A stacked connector is built from thin slices, each holding four contacts for two cards. Design the insulating body of one slice. Datum: x = 0 slice middle, y = 0 cage mouth, z = 0 between the cards; mm.
- Slices stand at 0.8 pitch.
- Contacts, 0.2 thick and 0.4 wide, come in at z = −7.25, −5.05, 5.05 and 7.25 and turn down at y = 51.9, 53.9, 55.9 and 57.9. Near the board they step 0.5 to the rear. Collars, 1.0 × 0.5, sit on the board face, z = −12.9.
- The housing's wall spans y = 48.8 to 50.3. It has a window 0.8 × 1.0 centred at z = −9.8, and one 0.9 wide from z = 1.9 to 3.1.
- Housing roof z = 11.35; it presses the slice down to drive the tails. A rear stop lies at y = 59.5.
- A card going in pushes with 1.8 N a slice.
- Pairs in neighbouring slices: 100 ohm. V-0.
- 2,000,000 a year.

Loose legs this thin would buckle under the press, so the body is PPS-GF40 moulded round the contacts. It fills the 0.8 pitch and runs from the board up to the roof. The roof's push passes through the plate onto the four collars.

A tenon 1.0 high fills the lower window and sets the tails true to the housing. Above the middle, an arm 0.8 high reaches through the other window and hooks its front edge with a 0.3 barb, with 0.15 of room past it. Gaps of 0.4 let the arm bend. Over its free length of 5.95 the strain is 1.5 × 0.8 × 0.3 / 5.95² = 1.0 %. That is high for this resin, though used once, so latching needs a test.

Short slots, 2.4 × 0.4, bare the contacts to air, which raises the impedance toward 100 ohm. The 0.8 bridges between them keep the legs straight. The impedance is still to be measured.

The model, in CadQuery:

```python
"""Odd wafer. A plate moulded over four contacts; a tenon sets its tails true in the housing, and a barbed arm latches it there"""

from math import atan2, tan
import cadquery as cq

T = 0.25
PLAY = 0.1
CUT = 0.3
PORT_H = 8.95
PORT_L = 48.8
BAND = 6.8
STANDOFF = 0.3
IN_H = BAND / 2 + PORT_H
OUT_H = IN_H + T
BOARD = -OUT_H - STANDOFF
CARD_Z = BAND / 2 + 2.75
FACE_Y = 50.3
WAFER_T = 0.8
WAFER_TOP = IN_H - 1.0
WAFER_BACK = 59.4
KINDS = {"Odd": 1, "Even": -1}  # tails, tenons and latches of neighbours lie opposite ways, so a wafer fits only a place of its kind
TENON_Z, TENON_SHIFT, TENON_H = -10.6, 0.8, 1.0
ARM_Z, ARM_H, ARM_ROOT, ARM_GAP, BARB, BARB_L = 1.9, 0.8, 54.6, 0.4, 0.3, 1.0
BARB_ROOM = 0.15  # a barb clicks in with this room before its wafer meets the face wall
AIR_L, BRIDGE = 2.4, 0.8  # air slots bring a pair to 100 ohms; the bridges between them keep the legs from buckling
CONTACT_T, TRACE_W, TRACE_Z = 0.2, 0.4, 1.1
BEAM = [(39.7, 0.65, 0.3), (41.2, 0, 0.38), (42.6, 0.5, 0.37), (50.9, 0.7, 0.8)]  # y, distance from the card's middle, depth: 0.7 N on a card of 1.0
ROWS = {"A": (-1, -1), "B": (-1, 1), "C": (1, -1), "D": (1, 1)}  # port and side of the card, from the board up
ROW_Y, ROW_PITCH, STAGGER = 51.9, 2.0, 0.5  # the legs of a pair run side by side, and step apart only at the foot
FOOT_H, COLLAR_W, COLLAR_H = 2.2, 1.0, 0.5  # the wafer pushes on a collar just over each tail


def elbow(row):
    """Where a contact turns down to the board: y and z."""
    port, side = ROWS[row]
    return ROW_Y + list(ROWS).index(row) * ROW_PITCH, port * CARD_Z + side * TRACE_Z


def make_contact(kind, row):
    """Tapered beam, leg and collar in one blank, as far as the wafer holds them"""
    port, side = ROWS[row]
    way = KINDS[kind]
    y, z = elbow(row)
    tail = y + way * STAGGER
    foot = BOARD + FOOT_H

    # both edges of the leg, with sharp corners
    mitre = way * tan(atan2(STAGGER, 2 * STAGGER) / 2)
    right, left = (
        [
            (FACE_Y, z + u),
            (y + u, z + u),
            (y + u, foot + mitre * u),
            (tail + u, foot - 2 * STAGGER + mitre * u),
            (tail + u, BOARD),
        ]
        for u in (TRACE_W / 2, -TRACE_W / 2)
    )
    leg = cq.Workplane("YZ").polyline(right + left[::-1]).close().extrude(CONTACT_T / 2, both=True)
    for points, u in ((right, TRACE_W / 2), (left, -TRACE_W / 2)):
        for corner, turn in zip(points[1:4], (1, -way, way)):
            leg = leg.edges(cq.selectors.NearestToPointSelector((0, *corner))).fillet(1.5 * TRACE_W + turn * u)

    inner, outer = ([(u, port * CARD_Z + side * (gap + k * depth)) for u, gap, depth in BEAM] for k in (0, 1))
    beam = cq.Workplane("YZ").polyline(inner + outer[::-1]).close().extrude(CONTACT_T / 2, both=True)
    collar = cq.Workplane("XY", origin=(0, tail, BOARD)).box(CONTACT_T, COLLAR_W, COLLAR_H, centered=(True, True, False))
    return leg.union(beam).union(collar)


kind = "Odd"

way, catch = KINDS[kind], PORT_L - BARB_ROOM
tip = catch - BARB_L
arm = [(ARM_ROOT, 0), (ARM_ROOT, ARM_H), (tip, ARM_H), (tip, BARB), (catch - 2 * PLAY, -BARB), (catch, -BARB), (catch, 0)]

wafer = (
    cq.Workplane("XY", origin=(0, FACE_Y, BOARD))
    .box(WAFER_T, WAFER_BACK - FACE_Y, WAFER_TOP - BOARD, centered=(True, False, False))
    .edges("|X and >Y")
    .fillet(CUT)
)
tenon = (
    cq.Workplane("XY", origin=(0, PORT_L, TENON_Z + way * TENON_SHIFT))
    .box(WAFER_T, FACE_Y - PORT_L, TENON_H, centered=(True, False, True))
    .edges("|X and <Y")
    .fillet(CUT)
)
arm_room = cq.Workplane("XY", origin=(0, FACE_Y, way * (ARM_Z + ARM_H / 2))).box(
    2 * WAFER_T, 2 * (ARM_ROOT - FACE_Y), ARM_H + 2 * ARM_GAP
)
latch = (
    cq.Workplane("YZ")
    .polyline([(y, way * (ARM_Z + z)) for y, z in arm])
    .close()
    .extrude(WAFER_T / 2, both=True)
)
wafer = wafer.union(tenon).cut(arm_room).union(latch)

# air slots along each leg and run, where the mould grips the contacts
legs, runs = [], []
for y, z in map(elbow, ROWS):
    for i in range(int((z - BOARD - FOOT_H) / (AIR_L + BRIDGE))):
        legs.append((y, z - (i + 0.5) * (AIR_L + BRIDGE) - BRIDGE / 2))
    for i in range(int((y - BEAM[-1][0]) / (AIR_L + BRIDGE))):
        runs.append((y - (i + 0.5) * (AIR_L + BRIDGE) - BRIDGE / 2, z))
for points, angle in ((legs, 90), (runs, 0)):
    wafer = wafer.cut(cq.Workplane("YZ").pushPoints(points).slot2D(AIR_L, TRACE_W, angle).extrude(WAFER_T, both=True))

for row in ROWS:
    wafer = wafer.cut(make_contact(kind, row))

result = wafer
```
